A swivel caster for a light robot needs its fork. Datum: swivel axis, depths from the top of the caster's fixed plate.

- Above the fork runs a ring of 2.5 mm balls at 7.8 radius, centres at depth 3.85. The fixed plate's underside is at 3.2.
- Below its top runs a ring of 2 mm balls at the same radius, centres at depth 7.22. The fork turns between the rings with about 0.1 mm of play.
- A 6 mm pivot passes through the middle.
- The roller is 25 mm across and 14.2 over its hub. Its 4 mm axle lies 15 behind the swivel axis at depth 20.4.
- Four M3 studs at (±11.5, ±14.5) hang to depth 6, and the fork must swing past them all round.

The load is 8 N up through the roller. Indoors, 40,000 a year.

The fork has to be a ball race on both faces and a pair of legs, and one pressing does both. I use 1 mm DC01, blanked, drawn over a punch, trimmed, pierced and zinc plated.

Its top lies at depth 4.5, with a groove pressed 0.62 mm down for the upper balls. The back of the same groove bears on the lower ring.

The legs stand 14.6 mm apart inside, 0.2 mm off each end of the roller's hub. The front is rounded at 12.3 mm radius, with a low skirt that sweeps down to the axle's eyes and joins the legs. Over the roller the top ends in a round lip. Down to the studs' tips the fork stays within 16 mm of the axis, about 1 mm clear of them.

The roller's load acts 7.2 mm outside the ball ring. Even a flat strip 16.6 mm wide would see only 8 x 7.2 / 2.77 = 21 MPa, and the side walls make it much stiffer.

The model, in CadQuery:

```python
"""Caster fork."""

import math
import cadquery as cq

STEEL, CASTER_HEIGHT, TRAIL = 1, 32.9, 15
DOME_DEPTH = 2.2
FORM_R = 2.5
BALL_D = 2.5
RACE_R = 7.8
RACE_GAP = 1.3
RACE_SLOPE = 25
RACE_PLAY = 0.02
RACE_DEPTH = (BALL_D - RACE_GAP) / 2 + RACE_PLAY
FORK_TOP = -(DOME_DEPTH + STEEL + RACE_GAP)
FORK_R, FORK_HALF, FORK_NECK, FORK_BLEND, FORK_EDGE, FORK_BACK, FORK_LIP_R = 12.3, 8.3, 11, 12, 2, 13.6, 15
SKIRT_Z, SKIRT_END, SKIRT_BLEND, EYE_R = -8, -2.5, 8, 3.8
ROLLER_D = 25
ROLLER_Z = ROLLER_D / 2 - CASTER_HEIGHT
AXLE_D = 4
RIVET_SHOULDER_D = 6
RIVET_PLAY = 0.1


def polar(r, degrees):
    return (r * math.cos(math.radians(degrees)), r * math.sin(math.radians(degrees)))


def race(top, lip_r, floor_r):
    """The ring that a ball groove takes out below that level, with the radii of its lips and its floor."""
    slope = math.radians(RACE_SLOPE)
    height = RACE_DEPTH + FORM_R * (1 / math.cos(slope) - 1)
    half = height / math.tan(slope) + FORM_R * math.tan(slope / 2)

    def lip(side, angle):
        return (RACE_R + side * (half - lip_r * math.sin(angle)), top - lip_r * (1 - math.cos(angle)))

    def floor(side):
        return (RACE_R + side * floor_r * math.sin(slope), top - RACE_DEPTH + floor_r * (1 - math.cos(slope)))

    return (
        cq.Workplane("XZ")
        .moveTo(*lip(-1, 0))
        .threePointArc(lip(-1, slope / 2), lip(-1, slope))
        .lineTo(*floor(-1))
        .threePointArc((RACE_R, top - RACE_DEPTH), floor(1))
        .lineTo(*lip(1, slope))
        .threePointArc(lip(1, slope / 2), lip(1, 0))
        .close()
        .revolve(360, (0, 0, 0), (0, 1, 0))
    )


def fork_form(inset, back, bottom):
    """The solid that the fork's outside (inset = 0) or inside (inset = STEEL) encloses, open toward x = back."""
    r, half = FORK_R - inset, FORK_HALF - inset
    touch = math.atan2(FORK_HALF, FORK_NECK) + math.acos(FORK_R / math.hypot(FORK_NECK, FORK_HALF))
    neck = (r - half * math.sin(touch)) / math.cos(touch)
    x, y = polar(r, math.degrees(touch))
    top = FORK_TOP - inset
    # the blend between the round head and the straight sides
    bend = math.pi / 2 - touch
    reach = (FORK_BLEND + inset) * math.tan(bend / 2)
    blend_x, blend_y = neck - reach * math.cos(bend), half + reach * math.sin(bend)
    form = (
        cq.Workplane("XY", origin=(0, 0, top))
        .moveTo(back, -half)
        .lineTo(neck + reach, -half)
        .tangentArcPoint((blend_x, -blend_y), relative=False)
        .lineTo(x, -y)
        .threePointArc((-r, 0), (x, y))
        .lineTo(blend_x, blend_y)
        .tangentArcPoint((neck + reach, half), relative=False)
        .lineTo(back, half)
        .close()
        .extrude(bottom - top)
        .faces(">Z")
        .edges("not >X")
        .fillet(FORK_EDGE - inset)
    )
    side = -1 if inset else 1
    return form.cut(race(top, FORM_R + side * STEEL / 2, FORM_R - side * STEEL / 2))


def fork_side():
    """The fork as seen along its axle: a low skirt in front that sweeps down to the eye."""
    def tangent(x, z, way):
        dx, dz = x - TRAIL, z - ROLLER_Z
        r, h = polar(EYE_R, math.degrees(math.atan2(dz, dx) + way * math.acos(EYE_R / math.hypot(dx, dz))))
        return (TRAIL + r, ROLLER_Z + h)

    corner, front = (FORK_BACK, FORK_TOP - FORK_EDGE), -FORK_R - 1
    ahead, behind = tangent(SKIRT_END, SKIRT_Z, 1), tangent(*corner, -1)
    drop = math.atan2(SKIRT_Z - ahead[1], ahead[0] - SKIRT_END)
    reach = SKIRT_BLEND * math.tan(drop / 2)
    return (
        cq.Workplane("XZ")
        .moveTo(*corner)
        .lineTo(FORK_BACK, 0)
        .lineTo(front, 0)
        .lineTo(front, SKIRT_Z)
        .lineTo(SKIRT_END - reach, SKIRT_Z)
        .tangentArcPoint(
            (SKIRT_END + reach * math.cos(drop), SKIRT_Z - reach * math.sin(drop)), relative=False
        )
        .lineTo(*ahead)
        .threePointArc((TRAIL, ROLLER_Z - EYE_R), behind)
        .close()
    )


back, bottom = TRAIL + 2 * EYE_R, ROLLER_Z - 2 * EYE_R
outer, inner = fork_form(0, back, bottom), fork_form(STEEL, back + 1, bottom - 1)
# the top ends in a round lip over the roller
lip = cq.Workplane("XY", origin=(0, 0, FORK_TOP)).circle(FORK_LIP_R).extrude(FORK_EDGE, both=True)
trim = fork_side().extrude(FORK_R + 1, both=True).union(lip)
axle = (
    cq.Workplane("XZ")
    .center(TRAIL, ROLLER_Z)
    .circle((AXLE_D + RIVET_PLAY) / 2)
    .extrude(FORK_R, both=True)
)
fork = (
    outer.cut(inner)
    .intersect(trim)
    .faces(">Z")
    .workplane(origin=(0, 0, FORK_TOP))
    .hole(RIVET_SHOULDER_D + 2 * RIVET_PLAY)
    .cut(axle)
)

result = fork
```
